This is the male half of a quadcopter's arm coupling, for the two anticlockwise rotors: 240 a year. Measure from the socket's end face.

**Inward:** the socket's bore is 41 mm. A 3 mm key pin stands 2.4 mm into it from the top, 22 mm deep. Connector screws begin 40.6 mm deep. Our own connector half sits on a disc 35.8 mm across and 5 thick, between 23 and 28 mm deep, clocked by a 2 mm pin 45° from the bottom, on the right as you look outward. Mating pushes it outward.

**Outward:** a collar with a 48.4 mm cavity pulls by a shoulder of 44.8 bore, 4 mm from the face. There the arm tube begins, bore 42.05, with holes underneath: 3.02 at 30 mm and 3.4 at 43 mm from its end.

The rotor lifts 59 N, 328 mm outboard. Crews couple arms in the dark and in rain; water must stay out.

Nearly everything here is round and concentric, so I turn it from 6061-T6, then drill and slot it.

The pilot is 40.95 across and 40 long, 0.6 mm short of the connector screws. A 47.5 x 4 flange sits between socket and collar. The 41.75 x 50 seat is bonded in the tube with 0.15 mm all round, plus a 3 mm dowel for angle and an M3 screw.

The key slot is 3.06 wide and flares to about 7 mm at its mouth, so the pin can be found by feel and the arm turned upright. An internal lip, 2 mm wide at its crest, backs the connector's disc.

A groove 38.6 across its floor squeezes a 1.5 mm O-ring by 0.3 mm. It is the weakest ring of metal, 1.2 mm thick. If the pilot took the whole moment, the stress there would be 59 x 336 / 1,279 = 15.5 MPa.

The model, in build123d:

```python
"""Arm spigot. It points outward along +z, with +x down; z = 0 is its inner end, and the socket's end face lies at z = 40."""

from functools import cache
from build123d import *

EDGE = 0.5  # lead-in chamfer
PIN_FIT = 0.02  # interference
PIN_D = 3
PIN_HOLE = PIN_D - PIN_FIT
ROTOR_R = 600
COUPLING_R = 272
PILOT_D = 41
SHROUD_L = 10
EAR_T = 2
CARRIER_T = 5
CARRIER_PIN = (2, 5)
CARRIER_PIN_TURN = -45
PILOT_L, PILOT_PLAY, FLANGE_D, FLANGE_T, SEAT_D, SEAT_L = 40, 0.05, 47.5, 4, 41.75, 50
SPIGOT_BORE, SPIGOT_LIP, SEAT_BORE = 36.2, 31.75, 38.1
SPIGOT_R, SPIGOT_L, SPIGOT_STEP = COUPLING_R - PILOT_L, PILOT_L + FLANGE_T + SEAT_L, SHROUD_L + EAR_T + CARRIER_T
SPIGOT_OUTSIDE = [(PILOT_D / 2 - 0.8, 0), ((PILOT_D - PILOT_PLAY) / 2, 1.5), ((PILOT_D - PILOT_PLAY) / 2, PILOT_L), (FLANGE_D / 2, PILOT_L),
                  (FLANGE_D / 2, PILOT_L + FLANGE_T), (SEAT_D / 2, PILOT_L + FLANGE_T), (SEAT_D / 2, SPIGOT_L - EDGE), (SEAT_D / 2 - EDGE, SPIGOT_L)]
SPIGOT_INSIDE = [(SPIGOT_BORE / 2 + 0.3, 0), (SPIGOT_BORE / 2, 0.3), (SPIGOT_BORE / 2, SPIGOT_STEP), (SPIGOT_LIP / 2, SPIGOT_STEP), (SPIGOT_LIP / 2, SPIGOT_STEP + 2),
                 (SPIGOT_BORE / 2, SPIGOT_STEP + 3), (SPIGOT_BORE / 2, SPIGOT_L - SEAT_L + 2), (SEAT_BORE / 2, SPIGOT_L - SEAT_L + 4), (SEAT_BORE / 2, SPIGOT_L)]
SEAL_Z = 32
SEAL_W = 2.15
SEAL_D = 38.6
KEY_L, KEY_Z, KEY_SLOT_W, KEY_FLARE = 5, 18, 3.06, 2  # the key turns the arm upright well before shroud and contacts meet
KEY_TURNS = {1: 180, -1: 120}  # by the rotor's sense, so that an arm stands upright only in a socket of its own hand
NECK_X = 66  # from the rotor axis to the tube's end
TUBE_R = COUPLING_R + FLANGE_T
TUBE_L = ROTOR_R - NECK_X - TUBE_R
TUBE_SCREWS = (43, TUBE_L - 24)
TUBE_PINS = (30, TUBE_L - 12)
LOW = (Align.CENTER, Align.CENTER, Align.MIN)


def outline(points, plane=Plane.XZ):
    with BuildSketch(plane) as sketch:
        with BuildLine():
            Polyline(*points, close=True)
        make_face()
    return sketch.sketch


def section(outside, inside=None):
    """Half the section of a turned piece."""
    return outline(outside + (inside or [(0, outside[0][1]), (0, outside[-1][1])])[::-1])


@cache
def make_ring(outside, bore, length):
    """A plain ring; here it cuts the O-ring's groove."""
    with BuildPart() as ring:
        Cylinder(outside / 2, length, align=LOW)
        Hole(bore / 2)
    return ring.part


def radial(z, radius, angle=0):
    """A place on a round piece's side, looking outward."""
    return Rot(0, 0, angle) * Pos(radius, 0, z) * Rot(0, 90, 0)


SPIGOT_CARRIER_PIN = radial(SPIGOT_STEP - CARRIER_T / 2, (PILOT_D - PILOT_PLAY) / 2, CARRIER_PIN_TURN)
SPIGOT_SCREW, SPIGOT_PIN = (radial(TUBE_R - SPIGOT_R + z, SEAT_D / 2) for z in (TUBE_SCREWS[0], TUBE_PINS[0]))
CARRIER_PIN_HOLE = CARRIER_PIN[0] - PIN_FIT


def key_slot():
    """Seen from outside, with x along the arm from the spigot's end; its flared mouth runs out past that end."""
    run_out = 3 * KEY_FLARE
    with BuildSketch() as slot:
        Polygon(*[(x, s * (KEY_SLOT_W / 2 + KEY_FLARE - x)) for x, s in ((KEY_FLARE, -1), (KEY_FLARE, 1), (-run_out, 1), (-run_out, -1))], align=None)
        fillet(slot.vertices().group_by(Axis.X)[0], KEY_SLOT_W / 2)
        SlotCenterPoint((KEY_Z / 2, 0), (KEY_Z + 1, 0), KEY_SLOT_W)
    return slot.sketch


def key_plane(sense):
    outward = Vector(1, 0, 0).rotate(Axis.Z, KEY_TURNS[sense])
    return Plane(outward * PILOT_D / 2, x_dir=(0, 0, 1), z_dir=outward)


@cache
def arm_spigot(sense):
    with BuildPart() as spigot:
        revolve(section(SPIGOT_OUTSIDE, SPIGOT_INSIDE), Axis.Z)
        with Locations((0, 0, SEAL_Z)):
            add(make_ring(FLANGE_D, SEAL_D, SEAL_W), mode=Mode.SUBTRACT)
        extrude(key_plane(sense) * key_slot(), amount=-KEY_L, mode=Mode.SUBTRACT)
        for place, d in ((SPIGOT_SCREW, 3), (SPIGOT_PIN, PIN_HOLE), (SPIGOT_CARRIER_PIN, CARRIER_PIN_HOLE)):
            with Locations(place):
                Hole(d / 2, 5)
    return spigot.part


result = arm_spigot(1)
```
